- Holds the pivot of a swing bolt that loads the pressure roll in a welding wire feeder.
- Datum: the pivot's centre, 7 above the steel mounting plate. The loaded bolt points along −x, parallel to the plate.
- Bolt: eye Ø12 × 6 on a Ø5 × 20 pin along y. A Ø7 sleeve on the bolt starts 6.5 from the pivot. The bolt swings 79° away from the plate.
- Mounting plate: M4 threads at x 14 and 24.
- The pressure arm's edge is at x −11.
- A Ø5 wire guide tube crosses above at x 4, its axis 18 above the plate.
- Load: 92 N along −x.
- 150 a year; metal dust.

This is a small fork, and room is its problem. The guide tube's underside lies 15.5 mm above the plate, so I cut the fork from 12 mm S235 and keep 3.5 mm clear. Toward the pressure arm it ends 7 mm from the pivot, 4 mm short of the arm.

The slot is 7.4 mm wide. The eye would need less, but the 7 mm sleeve dips into the slot's mouth. It runs right through the thickness and ends 7 mm behind the pivot, which clears the eye by 1 mm as it turns.

Over the 20 mm width that leaves two arms of 6.3 mm. With 46 N each they see about 1 MPa at the pin, so the holes set their size and not the load. The pin hole is reamed across both arms for a press fit, and the pin is as long as the fork is wide.

Two 4.5 mm holes behind the slot take the M4 screws. Laser cutting gives the outline; the cross hole is drilled.

The part in build123d (millimetres):

```python
"""Rod anchor. The fork in which the swing bolt turns. The pivot's centre lies at (12, 104, 7) here, and the mounting plate's face at z = 0."""

from build123d import *

class Sizes:
    """The named sizes of one part of the product."""

    def __init__(self, **sizes):
        vars(self).update(sizes)


CLEAR = {3: 3.4, 4: 4.5, 5: 5.5, 6: 6.6, 8: 9, 10: 11}  # clearance holes
TENSION = Sizes(eye=(12, 104, 7), eye_d=12, eye_t=6, pin_d=5, swing=79.1, bolt=60, sleeve_d=7, flange_d=13, flange_t=2, play=0.5, bevel=1.5, anchor_t=12, anchor_w=20, screws=(14, 24),
                spring=20, spring_free=28, spring_d=11, spring_wire=1.6)  # the swing bolt that loads the pressure arm
UP = (Align.CENTER, Align.CENTER, Align.MIN)
DOWN = (Align.CENTER, Align.CENTER, Align.MAX)
FLIP = Rot(180, 0, 0)


def outline(points, plane=Plane.XZ):
    """A closed sketch through the points; a third number rounds that corner."""
    with BuildSketch(plane) as sketch:
        with BuildLine():
            Polyline([p[:2] for p in points], close=True)
        make_face()
        for u, v, radius in (p for p in points if len(p) == 3):
            fillet(sketch.vertices().sort_by_distance((u, v, 0))[0], radius)
    return sketch.sketch


def block(x0, x1, y0, y1, z0, z1, radius=0, mode=Mode.ADD):
    """A box between limits, with its upright edges rounded."""
    corners = [(x0, y0), (x1, y0), (x1, y1), (x0, y1)]
    extrude(outline([(*c, radius) if radius else c for c in corners], Plane.XY.offset(z0)), z1 - z0, dir=(0, 0, 1), mode=mode)


def sink(places, d, depth, above=0, head=0, cone=0):
    """Holes down the z of each place, cleared above it to the head's diameter, or countersunk to the cone's."""
    with Locations(*places):
        Cylinder(d / 2, depth, align=DOWN, mode=Mode.SUBTRACT)
        if above:
            Cylinder((head or d) / 2, above, align=UP, mode=Mode.SUBTRACT)
        if cone:
            with Locations((0, 0, 1.5)):
                Cone(d / 2, cone / 2 + 1.5, (cone - d) / 2 + 1.5, align=DOWN, mode=Mode.SUBTRACT)


def plate(x, y, t, corner=0, holes=()):
    """A flat plate between limits; holes: (places, diameter) pairs."""
    with BuildPart() as flat:
        block(*x, *y, 0, t, corner)
        for places, d in holes:
            sink([Pos(place.position.X, place.position.Y, t) for place in places], d, t)
    return flat.part


def about(size):
    return -size / 2, size / 2


EYE = Pos(*TENSION.eye)
ANCHOR_SCREWS = [Pos(TENSION.eye[0] + x, TENSION.eye[1]) for x in TENSION.screws]
EYE_PIN = EYE * Rot(-90, 0, 0) * Pos(0, 0, -TENSION.anchor_w / 2)

t, (x, y, _) = TENSION, TENSION.eye
with BuildPart() as anchor:
    add(plate((x - t.eye_d / 2 - 1, x + t.screws[1] + 6), (y - t.anchor_w / 2, y + t.anchor_w / 2), t.anchor_t, 2, [(ANCHOR_SCREWS, CLEAR[4])]))
    block(x - t.eye_d, x + t.eye_d / 2 + 1, *(y + side for side in about(t.sleeve_d + 0.4)), 0, t.anchor_t, 1, Mode.SUBTRACT)
    sink([EYE_PIN * FLIP], t.pin_d, t.anchor_w)

result = anchor.part
```
